A satellite's solid rocket motor hangs inside a thin thrust tube. This part joins the two. The datum is the face on which the motor's flange seats.

- Motor: flange 462 mm across and 5 mm thick, with twelve 5.5 mm holes on a 452 mm circle, 30° apart. Its 440 mm case passes down through the part.
- Tube: 472.96 mm bore, 1.52 mm wall. It has 24 holes of 5.5 mm, 16 mm below the datum and 7.5° to each side of every motor hole. The tube is drawn round the part.
- Load: the motor pulls away from its seat with 15 kN at launch.
- The motor is fitted from above, after the tube is closed, so nobody can hold a nut underneath.
- A thermal blanket begins 26 mm below the datum.
- Two are needed a year.

Fasteners can be reached only from above and from outside the tube, so both sets of threads must be in the ring itself. An L-section does this with least metal. A 9 mm flange takes the twelve motor screws, each pulling 15,000 / 12 = 1,250 N, in M5 threads through its full depth. A 5 mm skirt, reaching 24 mm below the seat, takes the 24 radial M5 screws at 625 N each.

The 442 mm bore clears the motor case by 1 mm all round. The outside is 472.86 mm, 0.05 mm under the tube on the radius, so the tube closes onto a true circle. I turn it from a forged 6061-T6 ring, which has no weld in the load path, and drill and tap both patterns in a jig. Edges are chamfered 0.5 to 1 mm.

CAD program (CadQuery, mm):

```python
"""Motor ring."""

from math import cos, radians, sin
import cadquery as cq

T_FRAME = 1.52
Z_MOTOR = 1240
TUBE_R = 238
TUBE_Z0 = 514
TUBE_Z1 = 1552
TUBE_BORE = TUBE_R - T_FRAME
RING_R, RING_WALL, RING_LAP = TUBE_BORE - 0.05, 6, 22
RING_LEVELS = (TUBE_Z0 + RING_LAP / 2, Z_MOTOR - 16, TUBE_Z1 - RING_LAP / 2)
BOLTS = [18 + 30 * k for k in range(12)]
BESIDE_BOLTS = [at + side * 7.5 for at in BOLTS for side in (-1, 1)]
RING_SCREWS = (BOLTS, BESIDE_BOLTS, BESIDE_BOLTS)  # the tube holds three rings, listed from the bottom; this is the second, with 24 screws
MOTOR_BORE_R = 221
MOTOR_BOLT_R = 226


def polar(r, at, z=0):
    return cq.Vector(r * cos(radians(at)), r * sin(radians(at)), z)


def radial(at, r, z):
    """On a cylinder: Z points outward, Y up."""
    return cq.Plane(origin=polar(r, at, z), xDir=polar(1, at + 90), normal=polar(1, at))


inside, seat, height = RING_R - RING_WALL + 1, 9, 24

# Half section (r, z), chamfers included
ring = (
    cq.Workplane("XZ")
    .polyline([
        (MOTOR_BORE_R, -1), (MOTOR_BORE_R + 1, 0),
        (RING_R - 0.5, 0), (RING_R, -0.5),
        (RING_R, -height + 1), (RING_R - 1, -height),
        (inside + 0.5, -height), (inside, -height + 0.5),
        (inside, -seat),
        (MOTOR_BORE_R + 0.5, -seat), (MOTOR_BORE_R, -seat + 0.5),
    ])
    .close()
    .revolve(360, (0, 0, 0), (0, 1, 0))
)

motor_bolts = (
    cq.Workplane("XY")
    .pushPoints([polar(MOTOR_BOLT_R, at) for at in BOLTS])
    .circle(5 / 2)
    .extrude(-(seat + 1))
)
ring = ring.cut(motor_bolts)

for at in RING_SCREWS[1]:
    screw = cq.Workplane(radial(at, RING_R, RING_LEVELS[1] - Z_MOTOR)).circle(5 / 2).extrude(-RING_WALL)
    ring = ring.cut(screw)

result = ring
```
